At the rear of a welding robot's iron base, a window 140 mm wide and 124 mm high must be closed by a plate that carries the robot's connections. Measured from the window's centre, six M5 threads lie at ±78 mm across, at heights of −70, 0 and +70 mm; the face around them is about 180 mm wide and 190 mm high. Outside go two heavy connectors, each with a 113 × 43 mm flange, an 86 × 35 mm cut-out and four M4 screws at 103 × 32 mm. Inside go a 104 × 32 mm circuit board on M3 standoffs at 96 × 24 mm, and an M5 earth screw that needs bare metal contact. Plugs are pulled by hand in a dusty shop. Yearly need: 600.

Everything has to fit in 124 mm of height. The connectors sit at +40 and −6 mm, which leaves 3 mm between their flanges. The board goes below them at −44 mm, and the earth screw beside it, 62 mm from the middle.

The plate is 172 × 156 mm, laser-cut from 6 mm mild steel. That thickness gives the M4 threads one and a half diameters, so the connectors need no loose nuts behind the window. The connector, board and earth holes are tapped through; the six fixing holes are 5.5 mm clearance holes. Laser cutting leaves a sharp rim, and hands pull plugs beside it, so the plate's outer edges are broken by 0.4 mm on both faces before plating.

Zinc plating protects the steel and still conducts, so the earth lug needs no masked spot. Paint would have needed one.

The model, in FreeCAD:

```python
"""Connector plate."""

import FreeCAD as App
import Part
from FreeCAD import Vector

BREAK = 0.4  # chamfer of cut edges that a hand meets
CLEAR = {3: 3.4, 4: 4.5, 5: 5.5, 6: 6.6, 8: 9, 10: 11, 12: 13.5, 16: 18}


def corners(u, v):
    return [(u, v), (-u, v), (-u, -v), (u, -v)]


def drill(part, *patterns):
    """Cuts hole patterns, each its points and diameter, through the part."""
    holes = [
        Part.makeCylinder(d / 2, PANEL_SIZE[2] + 2, Vector(u, v, -1))
        for points, d in patterns
        for u, v in points
    ]
    return part.cut(holes)


def rounded_box(length, width, height, radius, y=0, z=0):
    """A box with rounded upright edges, centred on (0, y), with its base at z."""
    box = Part.makeBox(length, width, height, Vector(-length / 2, y - width / 2, z))
    upright = [e for e in box.Edges if e.BoundBox.ZLength > height / 2]
    return box.makeFillet(radius, upright)


PANEL_SIZE = (172, 156, 6)
PANEL_TAPS = (corners(78, 70) + [(78, 0), (-78, 0)], 5)
SOCKET_CUT = (86, 35)
SOCKET_SCREWS = (103, 32)
SOCKETS_AT = (40, -6)
BOARD_AT = -44
BOARD_HOLES = corners(48, 12)
SOCKET_TAPS = ([(u, at + v) for at in SOCKETS_AT for u, v in corners(SOCKET_SCREWS[0] / 2, SOCKET_SCREWS[1] / 2)], 4)
BOARD_TAPS = ([(u, BOARD_AT + v) for u, v in BOARD_HOLES], 3)
EARTH_TAP = ([(62, BOARD_AT)], 5)

plate = rounded_box(*PANEL_SIZE, 6)
rims = [e for e in plate.Edges if e.BoundBox.ZLength < PANEL_SIZE[2] / 2]
plate = plate.makeChamfer(BREAK, rims)

plate = plate.cut([rounded_box(*SOCKET_CUT, PANEL_SIZE[2] + 2, 2, y=at, z=-1) for at in SOCKETS_AT])
plate = drill(plate, (PANEL_TAPS[0], CLEAR[PANEL_TAPS[1]]), SOCKET_TAPS, BOARD_TAPS, EARTH_TAP)

result = plate
Part.show(result)
```
